- Closes an opening in the side of a machine cabinet, beside the resin tanks, and keeps fingers and drips away from what is inside.
- Opening: 720 mm wide between two posts, 183.6 mm high between a deck and a rail. Datum: its centre, in the plane of the frame's outer face.
- Four fixed blocks, tapped M5, at ±348 mm across and ±41.8 mm up. Their seats lie 1.2 mm behind the datum plane and begin 5 mm from the posts.
- Each block has a foot against the post, 6 mm thick, which begins 13 mm behind the datum plane.
- The outside should lie flush with the frame and not rattle or drum.
- Load: a hand leaning on it. Seldom removed.
- Needed: 60 a year.

A flat sheet this wide would drum and show a sharp edge, so the panel is a shallow tray. It is laser-cut and folded from 1.21 mm DC01 steel and powder-coated. That thickness fills the step between the blocks' seats and the frame's face, so the outside comes flush.

The sheet measures 716 × 181.6 mm, which leaves 2 mm at each post and 1 mm above and below for coating and frame errors. All four edges turn in by 12 mm. At the sides this rim runs between the post and the block's seat, and stops 1 mm short of the block's foot; a deeper rim would strike it.

The rims end 3.6 mm before each corner, so the bends don't meet and nothing is welded. Four 5.5 mm holes take the M5 screws.

The part in build123d (millimetres):

```python
"""Upper side panel."""

from math import radians, tan
from build123d import *

CLEAR = {3: 3.4, 4: 4.5, 5: 5.5, 6: 6.6, 8: 9}
PANEL_T = 1.21
TOP_T = 6.35
DEPTH = 800
BAR = 40
FRAME_Z, STEP_Z, TOP_Z = 90, 450, 720
BASE_TOP = FRAME_Z + 2 * BAR
SIDE_RAIL = DEPTH - 2 * BAR
DECK_Z = STEP_Z + TOP_T
PANEL_GAP, PANEL_RIM, SIDE_SCREW_IN = 2, 12, 50
SIDE_PANELS = {"Right panel": (BASE_TOP, TOP_Z - 2 * BAR), "Step side panel": (BASE_TOP, STEP_Z - BAR), "Upper side panel": (DECK_Z, TOP_Z - 2 * BAR)}
BLOCK_SCREW_IN = 12
CABINET_FAN_Y = 140
CABINET_FAN_SCREWS = 105
VENT_SLOT = (92, 7)
VENT_PITCH = 13
ADD, CUT = Mode.ADD, Mode.SUBTRACT
X, Y, Z = Vector(1, 0, 0), Vector(0, 1, 0), Vector(0, 0, 1)


def on(point, out=Z, along=None):
    """A place at a point, with its z axis out of the face and its x axis along it."""
    out = Vector(out)
    return Location(Plane(Vector(*point), along or (Y if abs(out.X) > 0.9 else (X - out * out.X).normalized()), out))


def corners(w, h, z=0, centre=(0, 0)):
    return [Vector(centre[0] + sx * w / 2, centre[1] + sy * h / 2, z) for sx, sy in ((1, 1), (-1, 1), (-1, -1), (1, -1))]


def about(size, centre=0):
    return centre - size / 2, centre + size / 2


def slot(size, centre, z, mode=CUT, angle=0, at=Plane.XY):
    with BuildSketch(at.offset(z[0])) as s:
        with Locations(centre):
            SlotOverall(*size, rotation=angle)
    extrude(s.sketch, z[1] - z[0], dir=at.z_dir, mode=mode)


def turn(profile, *points, out=Z, mode=ADD):
    """Revolves a profile of (diameter, height) at each point."""
    with BuildPart() as one:
        with BuildSketch(Plane.XZ):
            Polygon(*[(d / 2, z) for d, z in profile], align=None)
        revolve(axis=Axis.Z)
    with Locations(*[on(p, out) for p in points or [(0, 0, 0)]]):
        add(one.part, mode=mode)


def point_of(d):
    """The height of a 118 degree drill's point."""
    return d / 2 / tan(radians(59))


def drill(d, depth, *points, out=Z, tip=False, lead=0):
    mouth = [(d + 2 * lead, 0), (d, -lead)] if lead else [(d, 0)]
    turn([(0, 0), *mouth, (d, -depth), (0, -depth - tip * point_of(d))], *points, out=out, mode=CUT)


def folded(line, t, r=None, at=Plane.XY):
    """The section of a bent sheet that lies to the left of the line, with inside radius r."""
    r, line = r or t, [Vector(*p) for p in line]
    ways = [(b - a).normalized() for a, b in zip(line, line[1:])]
    pairs = list(zip([ways[0], *ways], [*ways, ways[-1]]))
    other = [p + Z.cross(a + b) * (t / (1 + a.dot(b))) for p, (a, b) in zip(line, pairs)]
    with BuildSketch(at) as s:
        Polygon(*line, *other[::-1], align=None)
        for p, q, (a, b) in list(zip(line, other, pairs))[1:-1]:
            outer, inner = (p, q) if a.cross(b).Z > 0 else (q, p)
            fillet(s.vertices().sort_by_distance(inner)[0], r)
            fillet(s.vertices().sort_by_distance(outer)[0], r + t)
    return s.sketch


def fold(line, t, span, at):
    """Extrudes a bent section over the span along the plane's normal."""
    extrude(folded(line, t, at=at.offset(span[0])), span[1] - span[0], dir=at.z_dir)


def tray(w, h, t, ends, sides):
    """A sheet on z = 0 with flanges up at its ends in x and at its sides in y, and relieved corners."""
    fold([(-w / 2, ends), (-w / 2, 0), (w / 2, 0), (w / 2, ends)], t, about(h - 6 * t), Plane.XZ)
    fold([(-h / 2, sides), (-h / 2, 0), (h / 2, 0), (h / 2, sides)], t, about(w - 6 * t), Plane.YZ)


def vent(x, y):
    for i in range(-3, 4):
        slot(VENT_SLOT, (x, y + VENT_PITCH * i), (0, PANEL_T))


def side_screws(name, z=0):
    low, high = SIDE_PANELS[name]
    return corners(SIDE_RAIL - 2 * BLOCK_SCREW_IN, high - low - 2 * SIDE_SCREW_IN, z)


name = "Upper side panel"

low, high = SIDE_PANELS[name]
with BuildPart() as p:
    tray(SIDE_RAIL - 2 * PANEL_GAP, high - low - PANEL_GAP, PANEL_T, PANEL_RIM, PANEL_RIM)
    drill(CLEAR[5], PANEL_T, *side_screws(name, PANEL_T))
    if name == "Right panel":
        vent(0, CABINET_FAN_Y)
        drill(CLEAR[4], PANEL_T, *corners(CABINET_FAN_SCREWS, CABINET_FAN_SCREWS, PANEL_T, (0, CABINET_FAN_Y)))

result = p.part
```
